This piece closes the front right corner of a router's frame and carries the free end of a ball screw. Measure outward from the side beam's outer face and up from the bench. The beam's end is 40 mm deep and 80 mm high, from 40 mm up, with M5 threads 10 mm inward at heights 50 and 110, and 30 mm inward at 50, 70, 90 and 110. Below it, a cross bar runs inward from the same face, with nut slots at heights 10 and 30 in its front, which is flush with the beam's end. The screw's axis is 6 mm outward at height 80. Its 608 bearing (22 x 7 mm) sits 2.5 to 9.5 mm ahead of the beam's end and must be free to shift 1 mm inward. A stop tab is held from the front by two M5 screws, 34.5 mm outward at heights 70 and 90; the gantry can push it forward with 850 N, 33 mm outward. Dusty workshop, 40 a year.

One flat plate can tie beam, cross bar, bearing and stop together, so I cut it from 9.53 mm 6061-T6 by laser, then drill and bore it in one set-up and anodise it. It is stepped: a foot on the cross bar's front face, and an upper part reaching 40 mm outward to back the tab.

The bearing's seat is 22 mm wide and 8.3 mm deep from the front. It is bored to H7 (22.000 to 22.021 mm), measured after anodising, so that the outer ring can slide. The bearing can move 1.3 mm inward before it meets the remaining lip, whose 18 mm bore clears the inner ring.

Twelve M5 screws hold the plate, six in the beam and six in the bar. Their holes are 6 mm, so the plate can shift 0.5 mm each way and centre itself on the screw before it is tightened.

A push of 850 N bends the plate about the screws 10 mm inward: 850 x 43 mm over the 49.5 mm left between their holes, less the spare hole on the same line, gives about 49 MPa, far below yield. The plate has four holes for the tab at 20 mm pitch, of which two are used. There is also a spare 4.5 mm hole.

The part in build123d (millimetres):

```python
"""Right front plate, lying on its rear face: x runs outward from the side beam's outer face, y up from the bench, z forward from the beam's end."""

from collections import namedtuple
from build123d import *

PLATE = 9.53
CORNER = 4  # corner radius of the plates
LEAD_IN = 0.5  # chamfer at the mouth of a seat
TAP_RUN_OUT = 2  # drilled beyond the thread
PITCH = {4: 0.7, 5: 0.8, 6: 1, 12: 1}  # of the threads; M12 is fine
CLEAR = {4: 4.5, 5: 5.5}
FLOAT_D = 6  # M5 holes of the end plates: 0.5 each way brings a bearing into line with its ball nut
CELL = 20
BEAM_DEEP, BEAM_HIGH = 2 * CELL, 4 * CELL
C_CORES = [(-30, -30), (-30, -10), (-30, 10), (-30, 30), (-10, -30), (-10, 30)]  # the beam's threads, outward and up from the middle of its outer face
Y_HEIGHT = BEAM_DEEP + BEAM_HIGH / 2
CORNER_OUT, CORNER_FOOT, SPARE_HOLE = 40, 80, (-10, 92)
CORNER_SCREWS = [(e, z) for e in (-10, -40, -70) for z in (10, 30)]
TAB_SCREW = 34.5
TAB_PITCH = 20
SCREW_OUT = 6
LOOSE_BEARING = (8, 22, 7, 12.5)
LOOSE_SEAT = 8.3
LOOSE_LIP = 18
LOW = (Align.CENTER, Align.CENTER, Align.MIN)
HIGH = (Align.CENTER, Align.CENTER, Align.MAX)
Cut = namedtuple("Cut", "how d recess deep", defaults=(0, 0))
Plate = namedtuple("Plate", "outline holes thick", defaults=(PLATE,))
CLEAR4 = Cut("drill", CLEAR[4])
CLEAR5 = Cut("drill", CLEAR[5])
FLOAT5 = Cut("drill", FLOAT_D)
SEAT_LOOSE = Cut("seat", LOOSE_LIP, LOOSE_BEARING[1], LOOSE_SEAT)
CORNER_OUTLINE = [(x, y, CORNER) for x, y in ((-CORNER_FOOT, 0), (0, 0), (0, BEAM_DEEP), (CORNER_OUT, BEAM_DEEP), (CORNER_OUT, BEAM_DEEP + BEAM_HIGH),
                                              (-BEAM_DEEP, BEAM_DEEP + BEAM_HIGH), (-BEAM_DEEP, BEAM_DEEP), (-CORNER_FOOT, BEAM_DEEP))]
CORNER_HOLES = [(e, Y_HEIGHT + v) for e, v in C_CORES] + CORNER_SCREWS
FRONT_PLATE = Plate(CORNER_OUTLINE, [(FLOAT5, CORNER_HOLES), (CLEAR5, [(TAB_SCREW, Y_HEIGHT + k * TAB_PITCH) for k in (-1.5, -0.5, 0.5, 1.5)]), (CLEAR4, [SPARE_HOLE]), (SEAT_LOOSE, [(SCREW_OUT, Y_HEIGHT)])])


def rounded_outline(corners):
    with BuildSketch() as outline:
        Polygon(*[(x, y) for x, y, _ in corners], align=None)
        for x, y, radius in corners:
            fillet(outline.vertices().sort_by_distance((x, y, 0))[0], radius)
    return outline.sketch


def tapped(holes):
    """The room that blind tapped holes take."""
    with BuildPart() as room:
        for start, along, d, deep in holes:
            with Locations(Plane(start, z_dir=along)):
                Cylinder(d / 2, deep, align=LOW)
                Cylinder((d - PITCH[d]) / 2, deep + TAP_RUN_OUT, align=LOW)
    return room.part


plate = FRONT_PLATE
edge_holes = ()

with BuildPart() as piece:
    extrude(rounded_outline(plate.outline), plate.thick)
    for cut, spots in plate.holes:
        with Locations(*[(x, y, plate.thick) for x, y in spots]):
            Cylinder(cut.d / 2, plate.thick, align=HIGH, mode=Mode.SUBTRACT)
            if cut.recess:
                Cylinder(cut.recess / 2, cut.deep, align=HIGH, mode=Mode.SUBTRACT)
            if cut.how == "seat":
                Cone(cut.recess / 2, cut.recess / 2 + LEAD_IN, LEAD_IN, align=HIGH, mode=Mode.SUBTRACT)
    if edge_holes:
        add(tapped(edge_holes), mode=Mode.SUBTRACT)

result = piece.part
```
